- Middle housing of a servo motor: holds the stator stack, joins both ends and carries off heat. Datum: front end face and axis, z rearward; length 124.5 mm.
- Steel stack: 78.06 to 78.07 mm across, z = 17 to 107, entering from the rear behind a 75.2 mm winding head. A tab at -x, 4 mm wide, reaches 39.8 mm from the axis.
- The stack must hold 14.4 N m from -15 to 110 °C.
- Each end takes a 80.97 mm spigot, 5 mm long, with a 1.5 mm O-ring; four M4 screws at x ±40, y ±23, reaching up to 9.5 mm in; and a 3 mm spring pin at (23, -40), 6 mm in.
- Four M6 cap screws on a 100 mm circle, at 45°, lie against the front flange; heads and key need access beside this part.
- Neighbouring motors: 105 mm pitch.
- 4,000 a year.

The section is the same from end to end apart from the bore, so I extrude it in 6061-T6, saw it and bore it in one chucking. It is 91.3 mm square. Corner grooves 17.5 mm deep with an 8 mm root radius give the M6 heads about 2 mm of clearance and leave 4 mm of wall behind the stack.

The seat is 78 mm, +0/-0.02, so the stack shrinks in by 0.06 to 0.09 mm. A 76.4 mm shoulder at z = 17 stops it and still passes the winding head. When hot, aluminium outgrows the steel and the grip fades, so the stack's tab runs in a 4.4 mm groove that takes the torque.

Both ends are bored to 81 H7 for the spigots, with a flared mouth that leads the O-rings in. The M4 threads are 11 mm deep and lie outside these bores, so they need no seals.

CAD program (build123d, mm):

```python
"""Stator housing."""

from build123d import *

FRAME = 91.3
FLANGE_T = 11
HOUSING_L = 124.5
HALF = FRAME / 2
GROOVE_FLANK = 28.1  # axis to the flanks of the corner grooves
GROOVE_ROOT_R = 8
GROOVE_LIP_R = 3
REGISTER_D, REGISTER_L = 81, 6
MOUTH_L, MOUTH_W = 0.9, 0.4  # lead-in for an O-ring
PITCH = {2.5: 0.45, 3: 0.5, 4: 0.7, 5: 0.8}
THREAD_DEPTH = {2.5: 6.5, 3: 8, 4: 11, 5: 13}
DRILL_DEPTH = {2.5: 8, 3: 10, 4: 13.5, 5: 16}
TIE_X, TIE_Y = 40, 23
TIE_SPOTS = [(x, y) for y in (TIE_Y, -TIE_Y) for x in (-TIE_X, TIE_X)]
PIN_SPOT = (TIE_Y, -TIE_X)  # clocking pin at each end of the stator housing
PIN_DEPTH = 6
SPRING_PIN_D = 3  # nominal diameter: that of the drilled hole
STACK_L = 90
STACK_AT = 28
STACK_END_AT = STACK_AT + STACK_L
STACK_SEAT_D, STACK_SHOULDER_D = 78, 76.4
TAB_WAY_W, TAB_WAY_FLOOR, TAB_WAY_R = 4.4, 40.1, 0.5  # extruded; it ends under the registers
UNDER = (Align.CENTER, Align.CENTER, Align.MAX)


def facing_front(z):
    """A plane at z whose normal points to the front, with y still up."""
    return Plane((0, 0, z), x_dir=(-1, 0, 0), z_dir=(0, 0, -1))


def half_section(points):
    """The face that a turned shape is revolved from, through points (diameter, z)."""
    with BuildSketch(Plane.XZ) as section:
        with BuildLine():
            Polyline([(d / 2, z) for d, z in points], close=True)
        make_face()
    return section.sketch


def tapped_hole(size):
    """A blind tapped hole, at each current location."""
    Cylinder((size - PITCH[size]) / 2, DRILL_DEPTH[size], align=UNDER, mode=Mode.SUBTRACT)
    Cylinder(size / 2, THREAD_DEPTH[size], align=UNDER, mode=Mode.SUBTRACT)


def housing_outline():
    """The stator housing's section: a square with a groove in each corner, for the mounting bolts' key."""
    with BuildSketch() as outline:
        Rectangle(FRAME, FRAME)
        with GridLocations(2 * GROOVE_FLANK + FRAME, 2 * GROOVE_FLANK + FRAME, 2, 2):
            RectangleRounded(FRAME, FRAME, GROOVE_ROOT_R, mode=Mode.SUBTRACT)
        fillet([v for v in outline.vertices() if max(abs(v.X), abs(v.Y)) > HALF - 0.01], GROOVE_LIP_R)
    return outline.sketch


def tab_way_outline():
    """The groove along the stator housing's bore, at -x, that the stack's tab runs in."""
    with BuildSketch() as way:
        RectangleRounded(TAB_WAY_FLOOR, TAB_WAY_W, TAB_WAY_R, align=(Align.MAX, Align.CENTER))
    return way.sketch


def housing_bore_points():
    """Front register, stack seat with its shoulder, and rear register, as (diameter, z)."""
    seat_from, seat_to = STACK_AT - FLANGE_T, STACK_END_AT - FLANGE_T + 1
    return [(REGISTER_D + 2 * MOUTH_W, 0), (REGISTER_D, MOUTH_L), (REGISTER_D, REGISTER_L), (STACK_SHOULDER_D, REGISTER_L),
            (STACK_SHOULDER_D, seat_from), (STACK_SEAT_D, seat_from), (STACK_SEAT_D, seat_to),
            (REGISTER_D, seat_to + 4), (REGISTER_D, HOUSING_L - MOUTH_L), (REGISTER_D + 2 * MOUTH_W, HOUSING_L)]


with BuildPart() as housing:
    extrude(housing_outline(), amount=HOUSING_L)
    extrude(tab_way_outline(), amount=HOUSING_L, mode=Mode.SUBTRACT)
    revolve(half_section([(0, 0), *housing_bore_points(), (0, HOUSING_L)]), Axis.Z, mode=Mode.SUBTRACT)
    for end in (facing_front(0), Plane.XY.offset(HOUSING_L)):
        with Locations(end), Locations(*TIE_SPOTS):
            tapped_hole(4)
    with Locations((*PIN_SPOT, 0), (*PIN_SPOT, HOUSING_L)):
        Hole(SPRING_PIN_D / 2, PIN_DEPTH)

result = housing.part
```
